- Holds the filters of a robot vacuum between the dirt chamber below and the fan's duct above. The owner lifts it out to clean it, with the bin out of the robot and its lid off. A door under the dirt chamber opens the way to the frame from below.
- Datum: top of the deck in which it hangs, and the centre of the opening.
- Deck opening: 97.8 × 50.8 mm, in a recess 108 mm long that leaves 29 mm on each side of the centre line.
- A foam seal round the opening is squeezed to 2 mm. Four stops on the lid come down to 3.6 mm. They stand 18 mm to either side of the long centre line, and each reaches from 44.5 to 50.5 mm from the short one, so over the filter's edge and the frame's.
- Contents: a pleated filter, 93.6 × 46.6 × 10 mm, over a foam prefilter 4 mm thick, to be squeezed to 3 mm.
- Air: about 5 l/s upward; 2.5 kPa across a clogged filter.
- Dust, and rinsing under the tap.
- 60,000 a year.

The frame gets rinsed and handled, and bears little load. Moulded PP is cheap, does not take up water and survives being flexed.

It is a basket, 97 × 50 mm outside, which drops through the opening with 0.4 mm all round. Its 1.5 mm walls leave a 94 × 47 mm pocket. Draft narrows that to 93.8 × 46.8 mm at the pleated filter's foot, which leaves 0.1 mm on each side. A flange 1.6 mm thick reaches 3.3 mm out over the foam seal and fills the space between seal and lid stops.

The basket hangs 11 mm below the deck. That is deep enough for the prefilter, squeezed to 3 mm, with the pleated filter above it.

The floor is a grille of four windows, each 43.5 × 20.5 mm. Together they open 3,550 mm², about 80 % of the pocket, so 5 l/s passes at 1.4 m/s. The cross between them keeps the foam from sagging into the dirt. A clogged filter is pulled up with 2.5 kPa × 94 × 47 mm = 11 N, which the lid's stops take. The gate is in the middle of the cross, where nothing seals.

The frame has no grip. The recess leaves under 1 mm beside the flange and about 2 mm at its ends, too little for a finger. The owner opens the door under the dirt chamber and pushes the grille up from there.

The model, in CadQuery:

```python
"""Filter frame, in the robot's coordinates: z points up, the deck's top lies at z = 47, and the opening's centre at x = 0, y = 109."""

import cadquery as cq

WALL = 2  # the deck's thickness; BIN_DECK is its underside
DRAFT = 0.6
BIN_DECK = 45
FILTER_Y = 109
FILTER_W = 97
FILTER_H = 50
FILTER_Z = 36
GASKET_GAP = 2


def filter_outline(more=0):
    return (
        cq.Sketch()
        .rect(FILTER_W + 2 * more, FILTER_H + 2 * more)
        .vertices()
        .fillet(max(3 + more, 1))
    )


def facing_down(z):
    return cq.Workplane(cq.Plane(origin=(0, FILTER_Y, z), xDir=(1, 0, 0), normal=(0, 0, -1)))


FRAME_SEAT = BIN_DECK + WALL + GASKET_GAP

body = facing_down(FRAME_SEAT).placeSketch(filter_outline()).extrude(FRAME_SEAT - FILTER_Z, taper=DRAFT)

flange = (
    cq.Workplane("XY", origin=(0, FILTER_Y, FRAME_SEAT))
    .placeSketch(filter_outline(3.3))
    .extrude(1.6)
)

recess = (
    facing_down(FRAME_SEAT + 1.6)
    .placeSketch(filter_outline(-1.5))
    .extrude(FRAME_SEAT - FILTER_Z, taper=DRAFT)
)

windows = (
    cq.Workplane("XY", origin=(0, FILTER_Y, FILTER_Z))
    .rarray(2 * 23.2, 2 * 11.7, 2, 2)
    .rect(43.5, 20.5)
    .extrude(2)
    .edges("|Z")
    .fillet(2)
)

result = body.union(flange).cut(recess).cut(windows)
```
